First gear after the water turbine of a pool cleaner; one sits on each end of the turbine's shaft.

Count outward from the start of the shaft's flat. The shaft is 4 mm across, its flat lies 1.5 mm from the axis and runs to 6.4 mm. A bearing ends at −0.2 mm, and the housing wall stands at about 7.5 mm. The mating wheel has 80 teeth of module 0.8 with a profile shift of −0.4. It turns 36 mm away and covers 0.4 to 5.4 mm.

The turbine runs at 260 rpm and gives 0.075 N m when stalled, all of which may pass through one pinion. It works in strained pool water without grease. It should go on by hand. 40,000 a year.

A centre distance of 36 mm and 80 teeth leave ten teeth for the pinion. At that size the wall between tooth root and bore is the problem. A profile shift of +0.4, which matches the wheel's −0.4, lifts the root radius to 3.24 mm. Over a 4.12 mm bore that leaves 1.18 mm; without the shift it would be 0.86 mm. The roots are fully rounded, because a stall puts 0.075 N m / 4 mm = 19 N on the teeth.

The bore is D-shaped with 0.12 mm of slip, so the pinion slides on by hand, and both mouths are bevelled. No clip is needed, since the housing wall stops it after 1.5 mm. For that reason it is 6 mm wide: pushed right out, it still covers 3.9 mm of the wheel.

Moulded acetal runs in water without grease and needs no cutting.

The model, in CadQuery:

```python
"""Turbine pinion. The housing's side wall keeps it on its flat."""

import math
import cadquery as cq


def polar(r, angle):
    return r * math.cos(math.radians(angle)), r * math.sin(math.radians(angle))


SLIP = 0.12  # on the diameter of a wheel that is keyed by a flat and shut in along its shaft
TURBINE_TEETH = 10
FINE = 0.8
FINE_SHIFT = 0.4
DEDENDUM, ROOT_ROUND = 1.35, 0.6  # in modules: the gearbox's teeth have full round roots of that height
FACE = 5
TURBINE_D = 4
TURBINE_FLAT = 1.5


def teeth(count, width, shift=0, module=1, addendum=1, backlash=0.1):
    """A spur gear of 20 degrees, one tooth on +x, its teeth thinned by backlash; one arc joins each flank to the next."""
    angle, pitch = math.radians(20), module * count / 2
    base, tip, root = pitch * math.cos(angle), pitch + module * (addendum + shift), pitch - module * (DEDENDUM - shift)
    start = max(base, root + module * ROOT_ROUND)
    middle = start + 0.4 * (tip - start)

    def flank(r, way, k):
        roll = math.acos(base / max(r, base))
        half = (math.pi / 2 + 2 * shift * math.tan(angle) - backlash / module) / count + math.tan(angle) - angle - math.tan(roll) + roll
        return polar(r, 360 * k / count + way * math.degrees(half))

    outline = cq.Workplane("XY").moveTo(*flank(start, 1, -1))
    for k in range(count):
        outline = (
            outline
            .threePointArc(polar(root, 360 * (k - 0.5) / count), flank(start, -1, k))
            .threePointArc(flank(middle, -1, k), flank(tip, -1, k))
            .lineTo(*flank(tip, 1, k))
            .threePointArc(flank(middle, 1, k), flank(start, 1, k))
        )
    return outline.close().extrude(width)


def flat_bore(d, flat, length, play=SLIP):
    """A D-shaped bore for a shaft with a flat, with a lead-in at both ends."""
    r, flat = (d + play) / 2, flat + play / 2
    chord = math.sqrt(r * r - flat * flat)
    bore = (
        cq.Workplane("XY")
        .moveTo(flat, chord)
        .threePointArc((-r, 0), (flat, -chord))
        .close()
        .extrude(length)
    )
    core, lead = (d - 1.8) / 2, 1.2
    leads = (
        cq.Workplane("XZ")
        .polyline([
            (0, 0), (core + lead, 0), (core, lead),
            (core, length - lead), (core + lead, length), (0, length),
        ])
        .close()
        .revolve(360, (0, 0), (0, 1))
    )
    return bore.union(leads)


result = teeth(TURBINE_TEETH, FACE + 1, FINE_SHIFT, FINE, 0.85).cut(
    flat_bore(TURBINE_D, TURBINE_FLAT, FACE + 1)
)
```
